A carbon boom with a lift motor at each end hangs under a drone's wing; this piece joins the two. Datum: the boom's middle, on its axis; y aft, z up, in mm.
- Boom: ⌀15, bonded in, with a ⌀2 cross pin at y 0 from z −10 to 8. Slots in its top, 18 x 7 at y ±16, let motor cables rise into the wing.
- Wing underside: z 7 to 10.5, a shallow curve. Ahead of y 0 it has a ⌀15.3 groove on the boom's axis, which clears the boom's top. M2.5 inserts at x ±11.7: y −41 (spot face z 7.6) and y 51 (z 10.7). The spot faces are ⌀6.5, and holes may lie 0.3 out of place.
- Two notches in the wing, 14.6 wide, up to z 16: one runs forward from y −46.7, one aft from y 44.7.
- One motor alone can lift 9 N at y −175 or 175.
- The airstream passes along y at 18 m/s.
- Must unscrew from below. 50 a year.

The worst load is one motor lifting alone. With 9 N at the front, the saddle pivots on its front feet, 134 mm away, and pulls the rear screws 92 mm behind them: 9 x 134 / 92 = 13 N for the pair. M2.5 screws carry that easily, so location matters more than strength.

Two keys, 14 mm wide, sit in the wing's notches and fix the boom fore, aft and sideways. The ⌀5.6 feet lie free in the spot faces and the screw holes are 3.1 mm, so a misplaced insert does not fight the keys.

The piece is 112 mm long, or 125 over its keys, and laser-sintered in PA12, with its top shaped to the wing. A bore of 15.2 mm leaves 0.1 mm for glue all round. Between 6 mm collars at the ends it is a 0.8 mm shell, open above, where the cables rise. A pillar inside holds the cross pin. The flanges taper toward both ends.

The model, in FreeCAD:

```python
"""Right saddle, in the aircraft's frame: the boom's middle is at x -175, y 296, z 8; y runs aft and z up."""

import math
import FreeCAD as App
import Part
from FreeCAD import Vector

SIDES = (1, -1)  # left, right
WALL, RIB = 0.8, 0.9
GLUE = 0.1
LEAD_IN = 0.4
BOSS_D = 8
COARSE = {2.5: 3.1, 3: 3.6}  # ISO 273 coarse, where screws stand far apart in two prints
BUTTON_HEAD = {2: (4, 1.6), 2.5: (4.7, 1.4), 3: (5.7, 1.65)}  # ISO 7045 for M2, ISO 7380 above: across, high
WING_Z, WING_FOIL, TRAILING_EDGE = 19, (0.04, 0.12), 0.8  # the chord's height; camber and thickness
WING = [(150, 231.5, 369.5), (199, 235, 368.5)]  # x, leading edge, trailing edge
BOOM_X = 175
BOOM_Z = 8
BOOM_D = 15
ROTOR_YS = (121, 471)
BOOM_Y = sum(ROTOR_YS) / 2
BOOM_PIN_D = 2
BOOM_PIN_Z = -2
SADDLE_Y, SADDLE_R, SADDLE_HALF, SADDLE_EDGE_Z = (246, 358), 11, 22, 13.8
SADDLE_SCREW_X, SADDLE_SEATS = 11.7, [(255, 15.6), (347, 18.7)]  # (y, height of the pad in the wing)
SADDLE_COLLAR, SADDLE_GRIP, SADDLE_FLANGE = 6, 4, 1.5
SADDLE_FOOT_D = 5.6
SADDLE_RECESS_D = BUTTON_HEAD[2.5][0] + COARSE[2.5] - 2.5  # a screw's head has as much room as its shank
KEY_W = 14
KEY_YS = [(236, 249), (341, 361)]
KEY_TOP = 20
FOIL_STEPS = 14  # points on each side of an aerofoil
FAR = 80  # a tool that reaches this far from the axis passes through everything
UP, DOWN, AFT = Vector(0, 0, 1), Vector(0, 0, -1), Vector(0, 1, 0)


def sin(angle):
    return math.sin(math.radians(angle))


def cos(angle):
    return math.cos(math.radians(angle))


def about(middle, size):
    return middle - size / 2, middle + size / 2


def grown(span, by):
    return min(span) - by, max(span) + by


def block(x, y, z):
    return Part.makeBox(*(max(span) - min(span) for span in (x, y, z)), Vector(min(x), min(y), min(z)))


def posts(places, way, d, z0, z1):
    """Cylinders that run the given way, from z0 to z1 beyond each place."""
    return [Part.makeCylinder(d / 2, z1 - z0, place + way * z0, way) for place in places]


def screw_holes(places, grip, recess, hole, reach=15):
    """A counterbored hole over each place."""
    return posts(places, DOWN, hole, -1, grip) + posts(places, DOWN, recess, grip, grip + reach)


def foil_point(t, chord, foil, depth=0):
    """On a NACA four-digit section, so deep under its skin: t runs from -1 at the lower trailing edge over the nose to 1."""

    def skin(t):
        u, (camber, thickness) = t * t, foil
        half = 5 * thickness * (0.2969 * abs(t) - 0.126 * u - 0.3516 * u**2 + 0.2843 * u**3 - 0.1036 * u**4)
        mean = camber * (1 - ((u - 0.4) / (0.4 if u < 0.4 else 0.6)) ** 2)
        return Vector(0, u * chord, mean * chord + math.copysign(half * chord + u * TRAILING_EDGE / 2, t))

    along = skin(t + 0.01) - skin(t - 0.01)
    along.normalize()
    return skin(t) + Vector(0, along.z, -along.y) * depth


def aerofoil(x, lead, trail, z, foil, depth=0):
    chord = trail - lead
    points = [
        Vector(x, lead, z) + foil_point(k / FOIL_STEPS, chord, foil, depth)
        for k in range(-FOIL_STEPS, FOIL_STEPS + 1)
    ]
    outline = Part.BSplineCurve()
    outline.interpolate(Points=points, Parameters=[float(k) for k in range(len(points))])
    return Part.Wire([outline.toShape(), Part.LineSegment(points[-1], points[0]).toShape()])


def wing(depth=0):
    return Part.makeLoft([aerofoil(*row, WING_Z, WING_FOIL, depth) for row in WING], True, False)


BOOM_LINE = Vector(BOOM_X, 0, BOOM_Z)
SADDLE_PADS = [Vector(BOOM_X + side * SADDLE_SCREW_X, y, z) for y, z in SADDLE_SEATS for side in SIDES]


def saddle_section(inset, y):
    r, half, flank = SADDLE_R - inset, SADDLE_HALF - SADDLE_FLANGE * bool(inset), 30
    low = Vector(r * cos(flank), 0, -r * sin(flank))
    high = low + Vector(10 * sin(flank), 0, 10 * cos(flank))
    rim = Vector(half, 0, SADDLE_EDGE_Z - BOOM_Z + 1.5 * inset)
    # the flare leaves the side at a tangent
    chord = rim - high
    bend = math.radians(90 - flank) - math.atan2(chord.z, chord.x)
    flare = (high + rim) * 0.5 + Vector(-chord.z, 0, chord.x) * (math.tan(bend / 2) / 2)

    def across(point):
        return Vector(-point.x, point.y, point.z)

    top = Part.makePolygon([rim, Vector(half, 0, SADDLE_R + 1), Vector(-half, 0, SADDLE_R + 1), across(rim)])
    outline = Part.Wire([
        Part.Arc(across(low), Vector(0, 0, -r), low).toShape(),
        Part.LineSegment(low, high).toShape(),
        Part.Arc(high, flare, rim).toShape(),
        *top.Edges,
        Part.Arc(across(rim), across(flare), across(high)).toShape(),
        Part.LineSegment(across(high), across(low)).toShape(),
    ])
    return Part.Face(outline.translated(Vector(BOOM_X, y, BOOM_Z)))


def make_left_saddle():
    """Pinned and bonded round the boom, and screwed to the wing; two keys locate it in the wing's notches."""
    length = SADDLE_Y[1] - SADDLE_Y[0]
    piece = saddle_section(0, SADDLE_Y[0]).extrude(AFT * length)

    # the flanges run out toward both ends
    x, y = SADDLE_HALF + 1, length / 2 + 0.1
    short, long = 5, SADDLE_HALF - SADDLE_R
    corners = [
        (-x, short - y), (long - x, -y),
        (x - short, -y), (x, long - y),
        (x, y - short), (x - long, y),
        (long - x, y), (-x, y - short),
    ]
    middle = Vector(BOOM_X, sum(SADDLE_Y) / 2, -FAR)
    points = [middle + Vector(px, py, 0) for px, py in corners]
    plan = Part.Face(Part.makePolygon(points + points[:1]))
    piece = piece.common(plan.extrude(UP * (2 * FAR)))

    room = saddle_section(WALL, SADDLE_Y[0] + SADDLE_COLLAR).extrude(AFT * (length - 2 * SADDLE_COLLAR))
    room = room.cut([
        *posts(SADDLE_PADS, DOWN, BOSS_D - 1, -10, 20),
        block(about(BOOM_X, BOOM_PIN_D + 4), about(BOOM_Y, BOOM_PIN_D + 4), (-FAR, FAR)),
        *posts([BOOM_LINE], AFT, BOOM_D + 2 * (GLUE + 1.2), *about(BOOM_Y, BOOM_PIN_D + 4)),
    ])
    piece = piece.cut(room).cut(wing(-GLUE))

    keys = [block(about(BOOM_X, KEY_W), y, (BOOM_Z + BOOM_D / 2 - 2, KEY_TOP)) for y in KEY_YS]
    feet = posts(SADDLE_PADS, DOWN, SADDLE_FOOT_D, 0, 1.5)
    piece = piece.fuse(keys + feet).removeSplitter()

    bore_d = BOOM_D + 2 * GLUE
    piece = piece.cut(posts([BOOM_LINE], AFT, bore_d, 200, 400)[0])
    for y in KEY_YS:  # the keys are hollow toward the boom
        piece = piece.cut(block(about(BOOM_X, KEY_W - 2 * RIB), grown(y, -RIB), (BOOM_Z, KEY_TOP - RIB)))
    piece = piece.cut(posts([Vector(BOOM_X, BOOM_Y, 0)], UP, BOOM_PIN_D + GLUE, BOOM_PIN_Z, FAR)[0])
    # lead-in, clear of the key
    mouth = BOOM_LINE + AFT * (SADDLE_Y[1] + 0.01 - LEAD_IN)
    funnel = Part.makeCone(bore_d / 2, bore_d / 2 + LEAD_IN, LEAD_IN, mouth, AFT)
    funnel = funnel.cut(block(about(BOOM_X, 2 * SADDLE_HALF), about(SADDLE_Y[1], 2), (BOOM_Z + 4, FAR)))
    piece = piece.cut(funnel)
    piece = piece.cut(screw_holes(SADDLE_PADS, SADDLE_GRIP, SADDLE_RECESS_D, COARSE[2.5]))
    return piece.removeSplitter()


left = make_left_saddle()

result = left.mirror(Vector(0, 0, 0), Vector(1, 0, 0))
Part.show(result)
```
